The turning base of a robot's camera head. It runs round a fixed spindle and is part of an explosion-proof room.

Heights from its underside, in mm:

- Spindle: journal 34.99. Two 35 × 62 × 14 bearings start at heights 8 and 50; a 62 × 7 lip seal sits below.
- Column: bore 151, foot at height 17, six M5 screws on a 172 circle. O-ring 145 × 3.
- Six M6 screws below, on the same circle but turned 30°, must go in from above before the column is on.
- Top at height 64 carries three M6 posts at (52, ±28) and (−60, 0), and a worm block: M4 at (±7, 53.1), 4 mm dowels at (±15, 53.1); home sensor: M3 at (0, −46.3).
- Both joints to the outside: at least 25 long, gap at most 0.15.
- Side load 736 N at height 186; turning torque 18 N m.
- 50 a year.

The bearings leave 28 mm between them, and the flame path has to fit there. Reliefs of 0.6 and chamfers of 0.4 at each end clear the inner rings and leave 26 mm of plain bore. At 35.09 it gives the journal 0.10 of gap. With centres 42 apart, the upper bearing sees 736 × 171 / 42 = 3.0 kN.

The column's spigot, 150.9 across, has another 26 mm of land above its O-ring groove, then tapers so that the column finds its way on.

All this is round, so the hub is turned from 6061, from both sides. A ring-shaped hollow 44 deep lightens it from below and leaves a 20 mm roof, thick enough for the blind threads and dowels on top.

Six notches in the rim let the lower screws and their key pass. The column's screws sit between them, in an 8 mm thick rim.

CAD program (CadQuery, mm):

```python
"""Pan hub."""

import math
import cadquery as cq

SIDES = (-1, 1)
PITCH = {3: 0.5, 4: 0.7, 5: 0.8, 6: 1.0, 8: 1.25, 12: 1.75}  # ISO metric coarse
TAP_DRILL = {3: 2.5, 4: 3.3, 5: 4.2, 6: 5.0, 8: 6.8, 12: 10.2}
DOWEL = (4, 12)
DOWEL_SEAT = 3.98


def ring(d, count, start=0):
    """Points spaced evenly on a circle about the z axis."""
    turns = [math.radians(start + 360 * k / count) for k in range(count)]
    return [(d / 2 * math.cos(a), d / 2 * math.sin(a)) for a in turns]


FLAME_L, FLAME_GAP = 26, 0.1  # at the spindle: the plain land, and the gap across the diameter (0.15 at most as made)
PAN_HUB_HOLLOW = (38, 68, 44)  # from below: radii and depth
PAN_BEARING, PAN_SEATS, PAN_JOURNAL = (35, 62, 14), (592, 634), 34.99  # 6007, with the flame path between them
PAN_FLAME_D = PAN_JOURNAL + FLAME_GAP
PAN_HUB_Z, COLUMN_FLANGE_Z, COLUMN_FOOT, PAN_HUB_TOP = 584, (593, 612), 601, 648
COLUMN_BORE = 151
COLUMN_CIRCLE = 172
PLINTH_SCREW_TURN, HUB_NOTCH = 30, 12  # the six M6 screws below lie between the column's, and go in through notches in the pan hub's rim
COLUMN_LID_D = 165
MODULE = 1
WHEEL_TEETH = 60
WORM_D = 14
WHEEL_BORE = 30
LEAD_ANGLE = math.degrees(math.asin(MODULE / WORM_D))
WORM_LEAD = math.pi * MODULE / math.cos(math.radians(LEAD_ANGLE))
WHEEL_PITCH_D = WHEEL_TEETH * WORM_LEAD / math.pi
CENTRES = (WHEEL_PITCH_D + WORM_D) / 2
BLOCK_END_SCREWS = [(16, s * 9) for s in SIDES]
BLOCK_SIDE_ZS = (-7, 7)
BLOCK_DOWEL_ZS = (-15, 15)
FLAT_DEPTH, PAN_FLAG_L, HOME_GAP = 1.5, 12, 0.8  # the pan wheel's steel set screw is the flag of its home sensor
HEAD_POSTS = [(52, -28), (52, 28), (-60, 0)]
HOME_SCREW = 20


def half_section(points):
    """The half section of a turned piece, as (radius, z); a third value chamfers that corner."""
    out = []
    for k, p in enumerate(points):
        here = cq.Vector(*p[:2])
        near = (points[k - 1], points[(k + 1) % len(points)])
        out += [here + (cq.Vector(*q[:2]) - here).normalized() * p[2] for q in near] if len(p) > 2 else [here]
    return cq.Workplane("XZ").polyline([(v.x, v.y) for v in out]).close()


def drill(body, spots, z, d, depth):
    """Holes down from height z."""
    return body.cut(cq.Workplane("XY", origin=(0, 0, z)).pushPoints(spots).circle(d / 2).extrude(-depth))


def tap(body, spots, z, size, depth, run_out=3):
    """Blind tapped holes, drilled so many pitches deeper."""
    body = drill(body, spots, z, size, depth)
    return drill(body, spots, z, TAP_DRILL[size], depth + run_out * PITCH[size])


def from_base(points, base):
    """A half section given by heights over the floor, brought down to the piece's own foot."""
    return half_section([(p[0], p[1] - base, *p[2:]) for p in points])


PAN_BLOCK_SCREWS, PAN_BLOCK_DOWELS = ([(x, CENTRES + BLOCK_END_SCREWS[0][0]) for x in xs] for xs in (BLOCK_SIDE_ZS, BLOCK_DOWEL_ZS))
PAN_HOME_R = WHEEL_BORE / 2 - FLAT_DEPTH + PAN_FLAG_L + HOME_GAP

bore, spigot, top = PAN_BEARING[1] / 2 - 0.005, COLUMN_BORE / 2 - 0.05, PAN_HUB_TOP - PAN_HUB_Z
low, high, lead = PAN_SEATS[0] + PAN_BEARING[2], PAN_SEATS[1], 0.4
relief = (high - low - FLAME_L) / 2 - lead  # clears the bearings' inner rings

hub = from_base([(bore, PAN_HUB_Z, 0.8), (COLUMN_LID_D / 2, PAN_HUB_Z, 0.5), (COLUMN_LID_D / 2, COLUMN_FLANGE_Z[0]), (91.8, COLUMN_FLANGE_Z[0]), (91.8, COLUMN_FOOT, 0.5), (spigot, COLUMN_FOOT),
                 (spigot, COLUMN_FOOT + 3), (spigot - 2.3, COLUMN_FOOT + 3), (spigot - 2.3, COLUMN_FOOT + 7), (spigot, COLUMN_FOOT + 7), (spigot, COLUMN_FOOT + 33), (spigot - 3, PAN_HUB_TOP),
                 (bore, PAN_HUB_TOP, 0.5), (bore, high), (bore - 3, high), (bore - 3, high - relief), (PAN_FLAME_D / 2, high - relief, lead), (PAN_FLAME_D / 2, low + relief, lead),
                 (bore - 3, low + relief), (bore - 3, low), (bore, low)], PAN_HUB_Z).revolve(360, (0, 0, 0), (0, 1, 0))
hub = drill(hub, ring(COLUMN_CIRCLE, 6), COLUMN_FOOT - PAN_HUB_Z, 5, COLUMN_FOOT - COLUMN_FLANGE_Z[0])

notches = (
    cq.Workplane("XY")
    .polarArray((COLUMN_CIRCLE + HUB_NOTCH) / 2, PLINTH_SCREW_TURN, 360, 6)
    .slot2D(2 * HUB_NOTCH, HUB_NOTCH)
    .extrude(COLUMN_FOOT - PAN_HUB_Z)
)
hub = hub.cut(notches)

inner, outer, depth = PAN_HUB_HOLLOW
hub = hub.cut(cq.Workplane("XY").circle(outer).circle(inner).extrude(depth))

hub = tap(hub, HEAD_POSTS, top, 6, 10)
hub = drill(hub, PAN_BLOCK_DOWELS, top, DOWEL_SEAT, DOWEL[1] / 2 + 1)
hub = tap(hub, PAN_BLOCK_SCREWS, top, 4, 12)
hub = tap(hub, [(0, -PAN_HOME_R - HOME_SCREW)], top, 3, 8)

result = hub
```
